A robot's 26 kg battery, 334 mm long and 174 mm wide, is pushed in sideways through an opening in a steel tub and rests on two parallel supports, 120 mm apart between centres. Design the support. It stands on the tub's flat floor between two walls 373 mm apart, which meet the floor in bends of 5 mm inside radius. The opening's lower edge is 22.6 mm above the floor, and the battery must slide over it without catching. The tub is welded from steel and powder-coated when complete. Screws through its far wall hold the battery. We need 120 a year.

The support has to lift the battery over the sill and let it slide, while carrying half of 26 kg, about 128 N. A 25.4 mm square steel tube does both: its top lies 2.8 mm above the opening's edge, and its rounded corners don't dig into the battery's case.

The wall is 2 mm, thick enough to weld to the floor without burning through. The length is 360 mm. Centred between the walls, that leaves 6.6 mm at each end, so the tube stands clear of the 5 mm bends and lies flat.

It needs only two saw cuts and no holes, because the welds hold it and the battery is fixed elsewhere. A folded channel would do the same job with more work. It is coated with the tub after welding.

The model, in FreeCAD:

```python
"""Battery rail, drawn on end: z runs along its length from one sawn end, through the middle of the section. In the tub it lies flat on the floor."""

import FreeCAD as App
import Part
from FreeCAD import Vector

UPRIGHT = 25.4
UPRIGHT_WALL = 2
BATTERY_RAIL_L = 360
length = BATTERY_RAIL_L


def rounded_bar(side, radius):
    bar = Part.makeBox(side, side, length, Vector(-side / 2, -side / 2, 0))
    corners = [e for e in bar.Edges if abs(e.CenterOfMass.z - length / 2) < 0.01]
    return bar.makeFillet(radius, corners)


outer = rounded_bar(UPRIGHT, 2 * UPRIGHT_WALL)
inner = rounded_bar(UPRIGHT - 2 * UPRIGHT_WALL, UPRIGHT_WALL)
tube = outer.cut(inner)

result = tube
Part.show(result)
```
